- Carries and drives a roller brush at a front corner of a pool robot. One each side: 3,000 a year.
- Datum: the axle, and the inner face of the driving gear's teeth (0); outward is positive.
- Axle: fixed, 10 mm, stainless. The hub may run from −7.5 at a washer to 39.5 at the axle's head, which is 13.6 mm across.
- Driving gear: 50 teeth, module 1, 6 mm wide, 66 mm from the axle.
- Brush (bought): core bore 37 mm, starting at 6.8. Inside is a web whose inner face lies at 39.2, with six screw holes at radius 13. It is replaced when worn, by screws from outside.
- Speed: 39 rpm.
- Load: 91 N at the teeth if the brush jams.
- In water with grit, no grease.

Sixty-six millimetres from a 50-tooth gear leaves 82 teeth. They are moulded in acetal together with the hub, which then runs straight on the steel axle without a bush. A jam puts about 40 MPa on a tooth's root, and acetal yields near 65.

The brush overhangs far outward, so the hub bears on the axle over 46.4 mm and tilts little. A bore that long needs tapered cores in the mould, and is reamed to 10.2 mm afterwards.

Outside, a slightly tapered spigot enters the brush's 37 mm bore, with 0.1 mm of play per side at its root. The end face at 39.2 meets the web. Behind it stand three bosses at radius 13, with 2.8 mm holes for the brush's screws.

Between spigot and bearing tube the hub is hollow and open inward, so its walls stay between 2.3 and 2.9 mm. The gear's web is 2.5 mm as well.

The part in CadQuery (millimetres):

```python
"""Brush hub."""

import math
import cadquery as cq

DRAFT = 1
PILOT_D = 2.8  # cored hole for a 3.5 tapping screw
BOSS_D = 7.6
ARMS = (0, 120, 240)
BRUSH_TEETH = 82
AXLE_D = 10
AXLE_Y = 162.5
WHEEL_JOURNAL = 47
AXLE_BORE = AXLE_D + 0.2
MESH_Y, TOOTH_W, END_PLAY = 170, 6, 0.3
HUB_Z = AXLE_Y + END_PLAY - MESH_Y  # the hub's inner end, seen from the teeth' inner face
CORE_BORE = 37
CORE_SCREW_R = 13


def polar(r, angle):
    return r * math.cos(math.radians(angle)), r * math.sin(math.radians(angle))


def teeth(module, count, backlash=0.15, tip=1.0, root=1.25):
    """A 20 degree involute gear with a tooth on +x; each tooth is thinner by backlash, in modules."""
    pitch = module * count / 2
    base = pitch * math.cos(math.radians(20))

    def unrolled(r):
        angle = math.acos(min(base / r, 1))
        return math.tan(angle) - angle

    def half(r):
        return math.degrees((math.pi / 2 - backlash) / count + unrolled(pitch) - unrolled(r))

    low, high = pitch - root * module, pitch + tip * module
    start = max(low, base)
    mid = (start + high) / 2
    gear = cq.Workplane("XY").moveTo(*polar(low, -half(start)))
    for k in range(count):
        a = k * 360 / count
        if k:
            gear = gear.lineTo(*polar(low, a - half(start)))
        gear = (
            gear.threePointArc(polar(mid, a - half(mid)), polar(high, a - half(high)))
            .lineTo(*polar(high, a + half(high)))
            .threePointArc(polar(mid, a + half(mid)), polar(low, a + half(start)))
        )
    return gear.close()


JOURNAL_TOP = AXLE_Y + WHEEL_JOURNAL - END_PLAY - MESH_Y


def downward(z):
    """A workplane at height z that faces down."""
    return cq.Workplane(cq.Plane(origin=(0, 0, z), xDir=(1, 0, 0), normal=(0, 0, -1)))


def make_brush_hub():
    r, top = CORE_BORE / 2, JOURNAL_TOP

    opening = cq.Workplane("XY", origin=(0, 0, -1)).circle((BRUSH_TEETH - 7) / 2).extrude(TOOTH_W + 2, taper=2)
    rim = teeth(1, BRUSH_TEETH).extrude(TOOTH_W).cut(opening)

    body = (
        cq.Workplane("XZ")
        .polyline([
            (r - 2.6, TOOTH_W - 2.5),
            (BRUSH_TEETH / 2 - 3, TOOTH_W - 2.5),
            (BRUSH_TEETH / 2 - 3, TOOTH_W),
            (r - 0.1, TOOTH_W),
            (r - 0.45, top - 1),
            (r - 1, top),
            (0, top),
            (0, HUB_Z),
            (7.4, HUB_Z),
            (8, top - 2.5),
            (r - 3.2, top - 2.5),
        ])
        .close()
        .revolve(360, (0, 0), (0, 1))
    )

    # bosses for the screws of the brush's core
    bosses = (
        downward(top - 1)
        .polarArray(CORE_SCREW_R, ARMS[0], 360, len(ARMS))
        .circle((BOSS_D - 0.8) / 2)
        .extrude(9.2, taper=DRAFT)
    )
    inner, outer = 6.8, r - 2
    ribs = (
        downward(top - 1)
        .polarArray((inner + outer) / 2, ARMS[0], 360, len(ARMS))
        .rect(outer - inner, 2)
        .extrude(9.2, taper=DRAFT)
    )

    pilots = (
        downward(top)
        .polarArray(CORE_SCREW_R, ARMS[0], 360, len(ARMS))
        .circle(PILOT_D / 2)
        .extrude(8, taper=0.5)
    )
    bore = cq.Workplane("XY", origin=(0, 0, HUB_Z)).circle(AXLE_BORE / 2).extrude(JOURNAL_TOP - HUB_Z)

    return rim.union(body).union(bosses).union(ribs).cut(pilots).cut(bore)


result = make_brush_hub()
```
